The wearer of a powered knee switches it on, or stops it, with one push button on the side of the curved plastic shell. The shell is 2.2 mm thick, with a hole of 16.5 mm. On its inner face lies a clear silicone washer, 0.4 mm thick with a 15.3 mm hole, which seals against rain and glows when lit from behind. Two pins of 1.8 mm stand inward from the shell, 9.9 mm above and below the hole's centre. On that centre, about 4.4 mm inside the shell's outer surface, is the tip of a small switch that needs 5 N and 0.25 mm. Knocks against furniture shouldn't set it off, and the part must not fall out or turn. Make it for 600 knees a year.

The face has to follow the shell's curve, so it can't be a plain disc from a catalogue, and it looks wrong if it turns. I mould it in flame-retardant PC-ABS, like a small cap.

The body is 16 mm across: free in the 16.5 mm hole by 0.25 all round, yet large enough to stretch the washer's 15.3 mm lip. Its face is sunk 0.7 mm below the shell's surface, because the shell bulges about 0.66 mm across the hole. A table edge laid across it would push a face that stood 0.4 mm proud in by 1.06 mm, and even a flush one by 0.66 mm, while 0.55 mm closes the switch: 0.3 mm of gap at the stem and the switch's own 0.25 mm. The sunk face isn't touched, and a fingertip can still follow it to the 1.25 mm below the surface where the switch closes. Behind the wall a 21 mm flange, 1 mm thick, rests on the washer and keeps the button in. Two notches in its rim, 2.3 mm wide, straddle the pins and stop it turning.

The cap is hollow, with a face about 1.5 mm thick, to keep sink marks down. A 2.4 mm stem in the middle reaches the switch, and its 1 degree of draft lets it leave the mould. Its root is 2.5 mm thick, so it may still leave a faint mark in the middle of the face. The stem ends 0.3 mm short of the switch: with no gap, the switch would stay pressed if shell, button and switch were out by 0.25 mm in all.

CAD program (CadQuery, mm):

```python
"""Button, drawn where it sits in the knee: z is up, the shell's outside is toward -x, and the hole's centre is at y = -13, z = 186.5.
The shell's outer surface is there at about x = -38.1, and the switch's tip at x = -33.7."""

import math
import cadquery as cq

SKIN = [(13, 11, 1, -9, -9, 13, 5), (16, 16.5, 1, -14.5, -14.5, 19, 8), (22, 23, 1, -21, -21, 26, 11), (32, 28.5, 1, -25.5, -25.5, 33.5, 13.5),
        (48, 32.5, 1, -30, -30, 38.5, 16), (67, 36, 1, -34, -34, 42.5, 18), (90, 40, 1, -39, -39, 48, 20), (112, 42, 0.5, -43, -42.5, 50.5, 21.5),
        (134, 43, 0, -46.5, -45, 51, 22.5), (158, 41.5, -2.5, -49.5, -46.5, 48.5, 23), (172, 39.5, -5, -50.5, -47, 44, 23), (185, 38.5, -6, -51.5, -47, 41, 23),
        (200, 40.5, -3, -49.5, -47, 41, 23), (217, 42.5, -0.5, -45.5, -45, 41, 23), (232, 40.5, -0.5, -42, -40.5, 39.5, 22.5), (243, 36.5, 0, -38, -34.5, 35.5, 21.5),
        (250, 32, 0, -33.5, -27.5, 31, 20), (254.5, 27.5, 0, -27, -21.5, 25, 17), (257.5, 22, 0.5, -20, -15.5, 18, 13)]
WALL = 2.2
BUTTON_AT = (-13, 186.5)
BUTTON_D = 16
BUTTON_FLANGE = 21
BUTTON_SUNK = 0.7  # more than the shell's bulge across the hole, so that a table edge can't press the face
BUTTON_FLOAT = 0.4
BUTTON_KEY = 1.8
BUTTON_KEY_OFF = 9.9
BOARD_X = 29
BOARD_THICK = 1.6
SWITCH_HIGH = 3.1
STEM_GAP = 0.3  # between stem and switch, for what the parts are out by


def rod(d, start, way, length, taper):
    """A round bar from start; taper is its draft in degrees."""
    end = d / 2 + length * math.tan(math.radians(taper))
    return cq.Workplane(obj=cq.Solid.makeCone(d / 2, end, length, cq.Vector(*start), cq.Vector(*way)))


def skin_row(z):
    """The skin's sizes at any height, on curves that pass through the rows and never overshoot them."""
    rates = [[(v - u) / (b[0] - a[0]) for u, v in zip(a, b)] for a, b in zip(SKIN, SKIN[1:])]
    slopes = [rates[0], *([2 * p * q / (p + q) if p * q > 0 else 0 for p, q in zip(a, b)] for a, b in zip(rates, rates[1:])), rates[-1]]
    k = min(max(sum(row[0] <= z for row in SKIN) - 1, 0), len(SKIN) - 2)
    h = SKIN[k + 1][0] - SKIN[k][0]
    t = (z - SKIN[k][0]) / h
    return [(1 + 2 * t) * (1 - t) ** 2 * a + t * (1 - t) ** 2 * h * p + t * t * (3 - 2 * t) * b + t * t * (t - 1) * h * q
            for a, b, p, q in zip(SKIN[k], SKIN[k + 1], slopes[k], slopes[k + 1])]


def skin_section(z, inset):
    """A crowned front between two creases, and elliptic flanks and back."""
    slopes = [(b - a) / 0.2 for a, b in zip(skin_row(z - 0.1), skin_row(z + 0.1))]
    _, half, widest, nose, front, back, crease = (v + way * inset * math.hypot(1, s) for v, s, way in zip(skin_row(z), slopes, (0, -1, 0, 1, 1, -1, -0.4)))
    start = math.asin(crease / half)
    turns = [start + (2 * math.pi - 2 * start) * k / 22 for k in range(23)]
    flank = [cq.Vector(half * math.sin(t), widest + (nose - widest if math.cos(t) > 0 else widest - back) * math.cos(t), z) for t in turns]
    crown = [cq.Vector(crease * u, front + (flank[0].y - front) * u * u, z) for u in (-1, -0.5, 0, 0.5, 1)]
    return cq.Wire.assembleEdges([cq.Edge.makeSpline(crown, parameters=list(range(5))), cq.Edge.makeSpline(flank, parameters=list(range(23)))])


def skin(inset=0):
    """The outer body, or the surface that lies inset under it; the sections crowd toward the round ends."""
    low, high = SKIN[0][0], SKIN[-1][0]
    heights = [low + (high - low) * (0.15 * k / 30 + 0.85 * (1 - math.cos(math.pi * k / 30)) / 2) for k in range(31)]
    return cq.Workplane(obj=cq.Solid.makeLoft([skin_section(z, inset) for z in heights]))


inside = cq.Workplane("YZ", origin=(-30, *BUTTON_AT))
cap = inside.circle(BUTTON_D / 2).extrude(-15).intersect(skin().translate((BUTTON_SUNK, 0, 0)))

# flange behind the shell
flange = inside.circle(BUTTON_FLANGE / 2).extrude(-15).intersect(skin(WALL + BUTTON_FLOAT))
button = cap.union(flange).cut(skin(WALL + BUTTON_FLOAT + 1))

# notches for the shell's pins
notches = (
    inside.pushPoints([(0, s * (BUTTON_KEY_OFF + 1)) for s in (-1, 1)])
    .slot2D(2 + BUTTON_KEY + 0.5, BUTTON_KEY + 0.5, 90)
    .extrude(-15)
)
button = button.cut(notches)

# leaves the face 1.5 thick
hollow = rod(BUTTON_D - 2.8, (-30, *BUTTON_AT), (-1, 0, 0), 15, -1).intersect(skin(BUTTON_SUNK + 1.5))
button = button.cut(hollow)

# stem
stem = rod(2.4, (-BOARD_X - BOARD_THICK - SWITCH_HIGH - STEM_GAP, *BUTTON_AT), (-1, 0, 0), 8, 1).intersect(skin(BUTTON_SUNK + 0.9))
result = button.union(stem)
```
